- A pressure sensor on a toy quadcopter's circuit board reads height. Gusts from the propellers must not reach its vent directly, but slow pressure changes must.
- Datum: board surface, z = 0, under the sensor's centre.
- Sensor: 2.5 x 2 mm, 0.95 mm high, vent in its top.
- Nearest board edge: 2.7 mm from the centre.
- A light's wire leg crosses 2.1 mm from the centre, with its underside at z 3.25.
- No load beyond the part's own weight in 1 m falls; dry use.
- 200,000 a year, placed by hand.

Open-cell foam passes slow pressure changes and damps gusts, so a plain disc over the sensor does the job. It is blanked from strip on a steel-rule die, and being round it has no wrong way to be turned.

The diameter is 5 mm. The sensor measures 3.2 mm across its corners, which leaves a rim about 0.9 mm wide to stick to the board, while the middle stays free of glue over the vent. The disc ends 0.2 mm inside the board's edge.

At 3 mm thick it stays just under the light's leg. The glued rim holds the foam down over the 0.95 mm sensor, so it lies closely on the top.

The part in CadQuery (millimetres):

```python
"""Barometer pad."""

import cadquery as cq

BARO_PAD = (5, 3)

result = cq.Workplane("XY").circle(BARO_PAD[0] / 2).extrude(BARO_PAD[1])
```
